- Takes the crash load behind the thin rear wall of a soccer robot when it runs backward into something at 1 m/s.
- Datum: the robot's centre axis and the floor, y rearward, mm.
- Wall in front of it: inner faces at x ±228.5 and y 210.5, joined by 45° flats 236.8 from the axis, with bend radii of 28.5.
- Posts behind it: seats at x ±222 and y 204. M4 threads at height 46: (±222, 80.5), and x ±63.5 and ±76.5 at y 204.
- A base plate's edge, heights 12 to 18, lies 0.3 inside the seats, except for a gap of 104 in the middle of the rear.
- Other rails begin at y 73.5 on both sides.
- Free height: 12 to 80.5.
- Load: 900 N on average, through a rubber fender, anywhere along it.
- Five a year.

In the middle of the rear no plate backs the rail, and it spans 140 mm between post centres. A fender's force climbs as it is crushed; if it climbs evenly, it peaks at twice the average, 1800 N. The moment is then 1800 x 140 / 4 = 63 N m. A band 68 mm high and 6 mm thick has 408 mm³, which gives 154 MPa against a yield of 193. Across a corner the screws stand 191 mm apart. On two loose supports that would be 211 MPa, but the rail runs on over the rear posts and is screwed to them, which cuts the moment from 0.25 to 0.2 of force times span: 1800 x 191 x 0.2 = 68.8 N m, or 169 MPa, even unbacked.

It is one laser-cut strip of 5052 aluminium, an alloy that bends well, formed round a punch to a 22 mm inner radius. Following the wall in one piece, it needs no joints at the corners.

The 6 mm thickness leaves 0.5 mm to the wall, so the wall screws down on the posts and not on the rail. Six countersunk M4 holes keep the screw heads out of that gap. The ends stop at y 74.5, 1 mm short of the neighbouring rails, so this one comes off alone.

The model, in CadQuery:

```python
"""Rear rail."""

from math import sqrt
import cadquery as cq

CLEAR = {3: 3.4, 4: 4.5, 5: 5.5, 6: 6.6}  # ISO 273 medium
SINK = 2.24  # an ISO 10642 head, in diameters
HANDS = (1, -1)
FLOOR_GAP = 12
HALF_W, HALF_L, CORNER, CORNER_R = 230, 212, 105, 30
WALL_T = 1.5
WALL_GAP = 0.5
WALL_SEAM = 1
RAIL_T = 6
RAIL_TOP = 80
RAIL_OUT, RAIL_SCREW_Z = WALL_T + WALL_GAP, (FLOOR_GAP + RAIL_TOP) / 2
POST_Y = 74
POST_X = 70
WALL_SCREW_X = 6.5


def plan(inset):
    """The base's octagon, so far inside the wall's outer face, at the rail's height."""
    x, y, cut = HALF_W - inset, HALF_L - inset, CORNER - inset * (2 - sqrt(2))
    return (
        cq.Workplane("XY", origin=(0, 0, FLOOR_GAP))
        .polyline([(x - cut, -y), (x, cut - y), (x, y - cut), (x - cut, y), (cut - x, y), (-x, y - cut), (-x, cut - y), (cut - x, -y)])
        .close()
        .extrude(RAIL_TOP - FLOOR_GAP)
        .edges("|Z")
        .fillet(CORNER_R - inset)
    )


def sink(body, plane, points, d, depth):
    """Countersunk clearance holes."""
    return body.copyWorkplane(cq.Workplane(plane)).pushPoints(points).cskHole(CLEAR[d], SINK * d, 90, depth)


REAR_REGION = [(-250, POST_Y + WALL_SEAM / 2), (250, POST_Y + WALL_SEAM / 2), (250, 250), (-250, 250)]

region = cq.Workplane("XY").polyline(REAR_REGION).close().extrude(RAIL_TOP + FLOOR_GAP)
rail = plan(RAIL_OUT).cut(plan(RAIL_OUT + RAIL_T)).intersect(region)

# Screws into the two rear posts
rear = cq.Plane(origin=(0, HALF_L - RAIL_OUT, RAIL_SCREW_Z), xDir=(1, 0, 0), normal=(0, 1, 0))
rail = sink(rail, rear, [(h * POST_X + x, 0) for h in HANDS for x in (-WALL_SCREW_X, WALL_SCREW_X)], 4, RAIL_T)

# One screw into each side post, behind the wall's seam
for h in HANDS:
    side = cq.Plane(origin=(h * (HALF_W - RAIL_OUT), POST_Y, RAIL_SCREW_Z), xDir=(0, 1, 0), normal=(h, 0, 0))
    rail = sink(rail, side, [(WALL_SCREW_X, 0)], 4, RAIL_T)

result = rail
```
